Design the seal between the two halves of an outdoor switch box, to IP65 at −25 to +40 °C. Groove and rim follow an outline of 165 x 82 mm with 5 mm corners; measure from its middle.

The cover has a groove 1.5 to 4 mm in from the outside. The base has a rim 1.65 to 3 mm in, which stops 2.4 mm short of the groove's roof when the box is shut. The same 2.4 mm remains at x=±71, y=0, between the cover's screw wells and two 13.5 mm posts; M10 screws pass there, and water in the wells must not get in. The groove's inner lip is open for 9 mm at each end of the box, towards the posts.

The seal has to stay in the cover when an electrician lifts it off. Yearly need: 100,000.

One piece seals both the rim and the screw posts, so nothing can be left out on site. Silicone stays soft over the temperature range, and a flat part of one thickness presses easily in a two-plate compression mould.

At 3.2 mm thick it is squeezed to 2.4 mm, which is 25%. The band is 1.8 mm wide in a 2.5 mm groove: rubber does not compress in volume, and the spare width takes the bulge.

At each end a 7 mm neck passes through the gap in the lip to an eye, 14.5 mm outside and 10 mm inside. The eye covers the whole top of the post round the screw.

Sixteen small nubs along the inner edge reach 4.2 mm in from the outside, 0.2 mm past the groove's wall. They grip it and keep the gasket in the cover without glue.

The part in CadQuery (millimetres):

```python
"""Gasket."""

import cadquery as cq

LENGTH = 165
WIDTH = 82
RIM_R = 5
POST_X = 71
ROOM_INSET = 5.5
GASKET_T, GASKET_INSETS, EYE_D, EYE_NECK = 3.2, (1.5, 3.3), 14.5, 7  # squeezed by a quarter when the skirt seats
NUB_R, NUB_PITCH = 0.9, 28  # nubs on the gasket, squeezed by 0.2, keep it in the groove
SCREW_D = 10


def mirrored(x, y):
    """A point and its mirror images about both axes."""
    return sorted({(i * x, j * y) for i in (1, -1) for j in (1, -1)})


POSTS = mirrored(POST_X, 0)


def rim(outer, inner):
    """A band round the box, between two distances from its outside."""
    body, opening = (
        cq.Workplane("XY")
        .rect(LENGTH - 2 * inset, WIDTH - 2 * inset)
        .extrude(GASKET_T)
        .edges("|Z")
        .fillet(RIM_R - inset)
        for inset in (outer, inner)
    )
    return body.cut(opening)


gasket = (
    rim(*GASKET_INSETS)
    .union(
        cq.Workplane("XY")
        .rarray(NUB_PITCH, WIDTH - 2 * GASKET_INSETS[1], 6, 2)
        .circle(NUB_R)
        .extrude(GASKET_T)
    )
    .union(
        cq.Workplane("XY")
        .rarray(LENGTH - 2 * GASKET_INSETS[1], 2 * NUB_PITCH, 2, 2)
        .circle(NUB_R)
        .extrude(GASKET_T)
    )
    .union(
        cq.Workplane("XY")
        .pushPoints(mirrored(LENGTH / 2 - ROOM_INSET, 0))
        .rect(5, EYE_NECK)
        .extrude(GASKET_T)
    )
    # the eyes seal the posts against the screw wells
    .union(cq.Workplane("XY").pushPoints(POSTS).circle(EYE_D / 2).extrude(GASKET_T))
    .cut(cq.Workplane("XY").pushPoints(POSTS).circle(SCREW_D / 2).extrude(GASKET_T))
)

result = gasket
```
